When a robot's tool shaft overruns its top position, a collar on it must press a rubber ring that sits hidden inside the nose cover. Your part passes the blow on: 8 kN, upward.

Measure down from the ring's lower face, in mm. The ring is 40 outside with a 21 bore. The cover's floor lies from 4.5 to 7 below, with a 37 hole; the cover is pushed on from below after your part is in place, and must then keep it from falling out. At 22 below, your part ends on a rubber washer, 30 outside and 3 thick, which the collar hits. Your part is glued to the ring, and the washer to your part. The shaft, 20 across, turns and slides through the middle and must not touch. The cover must not take any of the blow.

The lower end is in plain sight and should match the white arm. 1,500 a year, dry hall.

It is a plunger, 22 mm long, that moves through the cover's hole. All of it is round, so it is turned from 6061-T6 bar and painted white.

The head is 40 mm across and 3 high: it covers the rubber ring out to its rim, and is too wide for the 37 hole, so the cover keeps it captive. Glued to the ring, it stands 1.5 mm above the cover's floor and doesn't rest on it. The glue also keeps it centred: should it fail, the cover catches the part, which can then touch the shaft. Below it a neck of 33 leaves 2 mm all round in the hole. The foot is 36 across and 7 high; the cover slips over it from below, and it can rise through the hole when the ring is squeezed, so the cover takes no blow.

The 22 mm bore leaves 1 mm round the shaft. The neck bears 8,000 / (π/4 × (33² − 22²)) = 17 MPa. The head's rim bears more, as it stands out 3.5 mm past the neck: the ring presses on it with 8,000 / (π/4 × (40² − 22²)) = 9.1 MPa, which bends it at 3 × 9.1 × 3.5² / 3² = 37 MPa. Both are far below the 240 MPa or so that the alloy yields at.

The part in build123d (millimetres):

```python
"""Stop sleeve. A plunger: the lower collar pushes it up through the nose cover, into the buffer ring.

Z points up along the shaft's axis; the ring's lower face is at z = -58.
"""

from types import SimpleNamespace as Sizes
from build123d import *

EDGE = 0.5
NOSE_BOSS_Z = -17
LEDGE_Z = 42
NUT_FLANGE_T = 6
STOP_CAP = Sizes(d=76, pilot=2, flange=6, tube=51, bore=45, lid=4, hole=22, top=89)  # carries the ring on its top, and hangs upside down in the nose cover
LIFT_BUFFER = Sizes(d=40, bore=21, h=12)
SLEEVE_D, SLEEVE_FOOT, SLEEVE_BORE, SLEEVE_END = 33, (36, 7), 22, -80
SLEEVE_HEAD = 3  # as wide as the buffer ring that it bears on, inside the nose cover
BRACKET_T = 18
FLIP = Rot(180, 0, 0)


def neck(d, z0, z1):
    """A groove round the Z axis, down to a diameter."""
    with BuildSketch(Plane.XY.offset(z0), mode=Mode.PRIVATE) as section:
        Circle(d)
        Circle(d / 2, mode=Mode.SUBTRACT)
    extrude(section.sketch, z1 - z0, mode=Mode.SUBTRACT)


def stepped(z, steps, inside=False):
    """The outline (r, z) of turned steps (diameter, end) that start at z, with a chamfer on every outer corner."""
    out, points = -EDGE if inside else EDGE, []
    for k, (d, end) in enumerate(steps):
        proud = [not 0 <= j < len(steps) or (d - steps[j][0]) * out > 4 * EDGE**2 for j in (k - 1, k + 1)]
        points += [(d / 2 - out, z), (d / 2, z + EDGE)] if proud[0] else [(d / 2, z)]
        points += [(d / 2, end - EDGE), (d / 2 - out, end)] if proud[1] else [(d / 2, end)]
        z = end
    return points


def outlines(z, outside, inside):
    return stepped(z, outside), stepped(z, inside, True)


def turned(outside, inside):
    """The half section between two outlines, to be revolved about Z."""
    return Plane.XZ * Face(Wire.make_polygon(outside + inside[::-1]))


STOP_Z = STOP_CAP.top + LIFT_BUFFER.h
BEARING_TOP = LEDGE_Z + BRACKET_T + NUT_FLANGE_T
LOW_STOP = Pos(0, 0, NOSE_BOSS_Z - NUT_FLANGE_T + BEARING_TOP) * FLIP  # turns cap and ring upside down
SLEEVE_TOP = LOW_STOP.position.Z - STOP_Z
SLEEVE_LINES = outlines(SLEEVE_END, [(SLEEVE_FOOT[0], SLEEVE_TOP - SLEEVE_HEAD), (LIFT_BUFFER.d, SLEEVE_TOP)], [(SLEEVE_BORE, SLEEVE_TOP)])
SLEEVE_NECK = (SLEEVE_D, SLEEVE_END + SLEEVE_FOOT[1], SLEEVE_TOP - SLEEVE_HEAD)

with BuildPart() as sleeve:
    revolve(turned(*SLEEVE_LINES), Axis.Z)
    neck(*SLEEVE_NECK)

result = sleeve.part
```
